This part of a desk syringe pump holds a standard servo above a sliding rack and keeps the two in mesh without adjustment. With the datum on the mounting plate's top, under the servo's shaft and on the rack's centreline, x away from the syringe: the rack's sole slides at z = 6 and is 14.4 mm wide, narrowing at 45 degrees to 10 mm from 3 mm up; the shaft lies at z = 34.1; the servo's case is 40.3 x 20.2 mm with the shaft 10.1 mm from its -x end, where a lead with a 2.8 x 5.2 mm grommet comes out, and its ears rest at y = -19 with holes on 49.5 x 10 mm. The plate, 60 mm wide, has M3 threads at x = -14 and 30, y = ±14, and the syringe's bed ends at x = -22. In a stall the rack pushes with 65 N and the gears part with 24 N; five are needed a year.

The mesh depends on one height, from the rack's floor to the servo. I print both seats in one piece of PLA, standing on its foot, so that both are top faces 18 mm apart, a whole number of layers. The servo lies on the window's sill and all the vertical play, 0.6 mm, is above it. Only the lintel and the roof of the lead's notches need support.

The wall is 11 mm thick and 50 mm high, and takes the four ear screws in pilot holes 8 mm deep. Notches at the window's end let the grommet and the folded lead through as the servo goes in from the rack's side.

The rack runs in a dovetail slot with 0.2 mm of play a side. It holds the rack down if the coupling tries to lift it, while the parting force of the gears presses the rack onto its floor. The foot is 6 mm thick with four M3 clearance holes, and a chamfered fillet stiffens the corner between foot and wall.

CAD program (FreeCAD, mm):

```python
"""Drive housing."""

import FreeCAD as App
import Part
from FreeCAD import Vector

PLAY = 0.2  # a side, between printed faces and what slides or lies in them
LEAD_IN = 0.4
M3_CLEAR = 3.4
PILOT_29 = 2.3
BASE_T = 6
SOLE_W = 60
SOLE_T = 10
BED_T = 6
SOLE_TOP = BASE_T + SOLE_T
DECK = SOLE_TOP + BED_T
SERVO_L, SERVO_W, SERVO_AXIS = 40.3, 20.2, 10.1
SERVO_HOLES = (49.5, 10)
SERVO_X = SERVO_L / 2 - SERVO_AXIS  # the case's middle
PUMP_FACE = 10
SILL_Z = DECK + 18  # the servo lies on its window's sill, whole layers above the rack's floor in the same print: that sets the mesh
PINION_Z = SILL_Z + SERVO_W / 2
PUSHER_Z = DECK  # the rack runs greased on its sole, where the mesh presses it
DOVETAIL, DOVETAIL_LAND = 2.2, 0.8
HOUSING_LEFT, HOUSING_RIGHT, HOUSING_TOP, HOUSING_WALL = -22, 40, SOLE_TOP + 50, 11
WALL_BACK = HOUSING_WALL - SOLE_W / 2
RAIL_H, RAIL_Y = 5, 10
HOUSING_SCREWS = [(x, y) for x in (-14, 30) for y in (-14, 14)]
LEAD_NOTCHES = ((3, 5.6), (4.6, 4.3))  # for the servo's grommet, and its lead folded back


def block(xs, ys, zs):
    """A box between the given faces."""
    return Part.makeBox(*(max(v) - min(v) for v in (xs, ys, zs)), Vector(min(xs), min(ys), min(zs)))


def about(middle, size):
    return middle - size / 2, middle + size / 2


def dovetail(play, top):
    """The pump rack's section (y, z) from its sole up to top, its flanks larger by play."""
    side, flare = PUMP_FACE / 2 + play, DOVETAIL_LAND + play * (2 ** 0.5 - 1)
    right = [(side + DOVETAIL, 0), (side + DOVETAIL, flare), (side, flare + DOVETAIL), (side, top)]
    return right + [(-y, z) for y, z in reversed(right)]


SERVO_SCREWS = [(x, z) for x in about(SERVO_X, SERVO_HOLES[0]) for z in about(PINION_Z, SERVO_HOLES[1])]

length, sill, axis = (HOUSING_LEFT, HOUSING_RIGHT), SILL_Z - SOLE_TOP, PINION_Z - SOLE_TOP
window = about(SERVO_X, SERVO_L + 3 * PLAY)
lintel = sill + SERVO_W + 3 * PLAY

top = HOUSING_TOP - SOLE_TOP
housing = block(length, (-SOLE_W / 2, WALL_BACK), (0, top))
housing = housing.makeChamfer(0.6, [e for e in housing.Edges if abs(e.CenterOfMass.z - top) < 0.01])

# Foot, and the dovetail rail that the rack runs in
foot = block(length, (WALL_BACK, -WALL_BACK), (0, BED_T))
fillet_strip = block(length, (WALL_BACK, WALL_BACK + 1.5), (BED_T, BED_T + 1.5))
housing = housing.multiFuse([foot, fillet_strip]).removeSplitter()
corner = Vector(sum(length) / 2, WALL_BACK + 1.5, BED_T + 1.5)
housing = housing.makeChamfer(1.4, [e for e in housing.Edges if (e.CenterOfMass - corner).Length < PLAY])
housing = housing.fuse(block(length, (-RAIL_Y, RAIL_Y), (BED_T, BED_T + RAIL_H))).removeSplitter()
points = [Vector(HOUSING_LEFT, y, PUSHER_Z - SOLE_TOP + z) for y, z in dovetail(PLAY, RAIL_H)]
groove = Part.Face(Part.makePolygon(points + points[:1]))
housing = housing.cut(groove.extrude(Vector(HOUSING_RIGHT - HOUSING_LEFT, 0, 0)))

# Window for the servo: the sill seats it, all the play lies under the lintel, and a notch passes its lead
housing = housing.cut(block(window, (-SOLE_W / 2, WALL_BACK), (sill, lintel))).removeSplitter()
rim = [
    e for e in housing.Edges
    if abs(e.CenterOfMass.y - WALL_BACK) < PLAY
    and window[0] - PLAY < e.CenterOfMass.x < window[1] + PLAY
    and sill - PLAY < e.CenterOfMass.z < lintel + PLAY
]
housing = housing.makeChamfer(LEAD_IN, rim)
for depth, height in LEAD_NOTCHES:
    housing = housing.cut(block((window[0] - depth, window[0]), (-SOLE_W / 2, WALL_BACK), about(axis, height)))

holes = [
    Part.makeCylinder(PILOT_29 / 2, 8, Vector(x, WALL_BACK, z - SOLE_TOP), Vector(0, -1, 0))
    for x, z in SERVO_SCREWS
]
holes += [Part.makeCylinder(M3_CLEAR / 2, BED_T, Vector(x, y, 0)) for x, y in HOUSING_SCREWS]
housing = housing.cut(holes).removeSplitter()

result = housing
Part.show(result)
```
